Bond wires of 50 to 75 µm are pulled upward from a chip until they break. The part that catches them is bonded into a hole 0.4 mm in diameter and 3 mm deep in the end of a rod. It has to slip sideways under a loop with 0.3 mm of room, carry 1.96 N, or 2.7 N when the sensor reaches its stop, and neither cut the wire nor let it slide off. Its surface must be clean enough to touch bare wire in room air. Annual quantity is 200.

Strength in a 0.3 mm gap decides the material: hard-drawn tungsten wire, which bears some 2500 MPa and takes one cold bend at this size.

At 0.2 mm the hook is 2.7 times as thick as the largest bond wire, so it does not cut it. The bend radius is 0.25 mm on the centre line, which is also the lever of the pull. Bending gives 1.96 × 0.25 / 0.000785 = 624 MPa in the straight shank. On the inside of so tight a bend it is 1.43 times as high, 892 MPa, and tension adds 62; at 2.7 N the total is about 1315 MPa, little more than half of what the wire bears.

The foot stands at 85° to the shank, so the wire slides into the bend and not off the toe. It reaches about 0.57 mm beyond the shank, nearly three wire diameters. Its last 0.25 mm tapers to 0.1 mm to enter low loops, and the whole foot needs about 0.22 mm.

The stem fills the 3 mm hole depth. Over its 1.9 mm² surface, the adhesive carries only 1 MPa. Polishing removes drawing marks that could nick the wire.

CAD program (CadQuery, mm):

```python
"""Hook, drawn upside down: in use its foot is at the bottom. Z = 0 is the end face of the rod."""

import math

import cadquery as cq

HOOK_D = 0.2
HOOK_IN = 3
HOOK_OUT = 1
HOOK_R = 0.25
HOOK_ANGLE = 85
HOOK_TOE, HOOK_TAPER, HOOK_POINT = 0.4, 0.25, 0.1  # the toe is etched to a taper

turn = math.radians(180 - HOOK_ANGLE)
heel_mid, heel_end = [
    (HOOK_R * (1 - math.cos(a)), HOOK_OUT + HOOK_R * math.sin(a)) for a in (turn / 2, turn)
]
toe_dir = (math.sin(turn), math.cos(turn))
toe = (
    heel_end[0] + toe_dir[0] * (HOOK_TOE - HOOK_TAPER),
    heel_end[1] + toe_dir[1] * (HOOK_TOE - HOOK_TAPER),
)

path = (
    cq.Workplane("XZ")
    .moveTo(0, -HOOK_IN)
    .lineTo(0, HOOK_OUT)
    .threePointArc(heel_mid, heel_end)
    .lineTo(*toe)
)
hook = cq.Workplane("XY", origin=(0, 0, -HOOK_IN)).circle(HOOK_D / 2).sweep(path)

# The toe tapers, to slip under a low loop
taper = cq.Solid.makeCone(
    HOOK_D / 2,
    HOOK_POINT / 2,
    HOOK_TAPER,
    pnt=cq.Vector(toe[0], 0, toe[1]),
    dir=cq.Vector(toe_dir[0], 0, toe_dir[1]),
)

result = hook.union(cq.Workplane(obj=taper))
```
